Two shoulder pivots of a body-worn linkage are held near the middle of their length by this level plate, which reaches into the gap of their forks. Take the midpoint between the pivots as datum: they stand at ±30 mm, each in a sleeve 8 mm across. Round each sleeve a ring 18 mm across and 6 mm thick is cemented on above the plate and another below it, which lengthens the sleeve's seat to 18 mm. A back plate 10 mm thick supports the plate from 42 to 52 mm behind, with M3 threads 47 mm behind at ±15 and ±45 mm. Gussets 10 mm thick stand below at ±56.5 mm, with M3 threads 13.5 and 24.5 mm behind. Forked links with a 20 mm gap swing round the pivots, and each fork is closed 42.5 mm from its pivot. When the wearer leans on the device, each pivot pulls forward with up to 206 N for a moment. The device is light, used indoors and filmed from above. Build five a year.

The camera needs to see through it, so it is clear acrylic, laser-cut from 6 mm sheet, with the two 8 mm sleeve bores reamed. With a 6 mm ring above and below, six millimetres makes 18 mm at each pivot and leaves only 2 mm of the 20 mm fork gap, so an 8 mm sheet would not fit.

The plate is 72 mm deep and 130 mm wide, with a nose 96 mm wide. Its front edge is 20 mm ahead of the pivots, which leaves 16 mm of material in front of each bore and stays well inside the closed end of the fork.

Five windows take out about 15 g and leave diagonal bars between them. Through the front gusset screws, each half keeps about 155 mm² of section, so 206 N gives an average of 1.3 MPa. The window corners see much more than the average. They are rounded to 2.5 mm, and they are the place to watch in a load test. The gusset screws are countersunk; the four at the back are in plain 3.4 mm holes.

CAD program (build123d, mm):

```python
"""Top plate."""

from build123d import *

BASE = 60
THICK = 6
HEAVY = 10
LEAD_IN = 0.3
SLEEVE_D = 8
CLEAR = {2: 2.4, 2.5: 2.9, 3: 3.4, 4: 4.5, 5: 5.5, 6: 6.6}
CROSS_SINK = 6.3  # ISO 7046 M3
BACK_X = 42
FRAME_W = 130
REAR_X = BACK_X + HEAVY
NOSE_X, NOSE_W, WING_X = -20, 96, 5.5
TOP_PITCH = 30
TOP_SCREWS = [(BACK_X + HEAVY / 2, TOP_PITCH * (k - 1.5)) for k in range(4)]
WINDOW_R, WINDOW_REAR, WINDOW_SIDE = 2.5, 40, 42
DIAMOND = [(1, 0), (22, -21), (WINDOW_REAR, -3), (WINDOW_REAR, 3), (22, 21)]
REAR_WINDOW = [(25, 24.5), (WINDOW_REAR, 9.5), (WINDOW_REAR, WINDOW_SIDE), (25, WINDOW_SIDE)]
FRONT_WINDOW = [(4, 9.5), (20, 25.5), (20, WINDOW_SIDE), (12, WINDOW_SIDE), (12, 25), (4, 17)]
GUSSET_Y = 56.5
GUSSET_TOP_X = (13.5, 24.5)
WING_SCREWS = [(x, s * GUSSET_Y) for s in (1, -1) for x in GUSSET_TOP_X]

side = [(NOSE_X, NOSE_W / 2), (WING_X, NOSE_W / 2), (WING_X, FRAME_W / 2), (REAR_X, FRAME_W / 2)]
with BuildPart() as plate:
    with BuildSketch() as outline:
        Polygon(*[(x, -y) for x, y in side], *side[::-1], align=None)
        fillet(outline.vertices().group_by(Axis.X)[-1], 3)
        fillet(outline.vertices().filter_by(lambda v: v.X < BACK_X), 6)
    extrude(amount=THICK)
    with BuildSketch() as windows:
        Polygon(*REAR_WINDOW, align=None)
        Polygon(*FRONT_WINDOW, align=None)
        mirror(about=Plane.XZ)
        Polygon(*DIAMOND, align=None)
        fillet(windows.vertices(), WINDOW_R)
    extrude(amount=THICK, dir=(0, 0, 1), mode=Mode.SUBTRACT)
    with Locations(Plane.XY.offset(THICK)), GridLocations(0, BASE, 1, 2):
        CounterSinkHole(SLEEVE_D / 2, SLEEVE_D / 2 + LEAD_IN, counter_sink_angle=90)
    with Locations(*TOP_SCREWS):
        Hole(CLEAR[3] / 2)
    with Locations(Plane.XY.offset(THICK)), Locations(*WING_SCREWS):
        CounterSinkHole(CLEAR[3] / 2, CROSS_SINK / 2, counter_sink_angle=90)

result = plate.part
```
